A floor robot's nose rests on a swivelling caster. We need the upright pin that joins the caster's plastic holder to the chassis. All heights are from the underside of the holder's roof.

- Holder: bore 3.94 mm from 0 to 6 mm. The pin is fixed here for good, fitted from below.
- Chassis: plain bore 4.2 mm from 6 to 26 mm, in which the pin turns endlessly.
- Above 26 mm a rubber ring, 3.2 mm inside with a 0.7 mm cord, must hold the caster in when the robot is lifted, yet let it be pushed in and pulled out by hand.
- A circuit board lies at 34 mm.
- Below the roof turns a roller 22 mm across, its axle 12 mm down and 8.5 mm behind the pin.
- Load: 4 N upward in use; 15 N sideways, 20 mm below the chassis bore, when the nose strikes an edge.
- Dusty, sometimes damp floors. Yearly need: 100,000.

Sideways load decides the material: 15 N x 20 mm = 300 N mm, which on a 4 mm round is 48 MPa. That is easy for steel and too near the limit of an unfilled plastic pin of this size. At 100,000 a year a plain pin with a head is cold-headed from C10C wire in one blow, the groove is rolled, and nickel plating keeps off rust.

The shank is 4 mm: 0.06 mm of press in the holder and 0.2 mm of play in the chassis. A head 6.5 mm across and 1.2 mm thick stops it under the roof and clears the roller by about 1 mm.

The ring's groove starts 0.2 mm above the chassis bore. It is 3.2 mm across and 0.9 mm wide. Inside the 4.2 mm bore this leaves 0.45 mm² for a cord of 0.38 mm², so the ring can flatten and pass, then spring out to 4.6 mm. The shank ends at 29 mm with a 0.3 mm chamfer to lead it in.

The part in CadQuery (millimetres):

```python
"""Caster stem."""

import cadquery as cq

CASTER_BOSS = 49
STEM_D = 4
STEM_Z = 23
STEM_L = 29
STEM_HEAD = (6.5, 1.2)
GROOVE_D = 3.2
GROOVE_W = 0.9

groove = CASTER_BOSS + 0.2 - STEM_Z

stem = cq.Workplane("XY").circle(STEM_D / 2).extrude(STEM_L).faces(">Z").edges().chamfer(0.3)
head = cq.Workplane("XY").circle(STEM_HEAD[0] / 2).extrude(-STEM_HEAD[1])
ring = (
    cq.Workplane("XY", origin=(0, 0, groove))
    .circle(STEM_D)
    .circle(GROOVE_D / 2)
    .extrude(GROOVE_W)
)

result = stem.union(head).cut(ring)
```
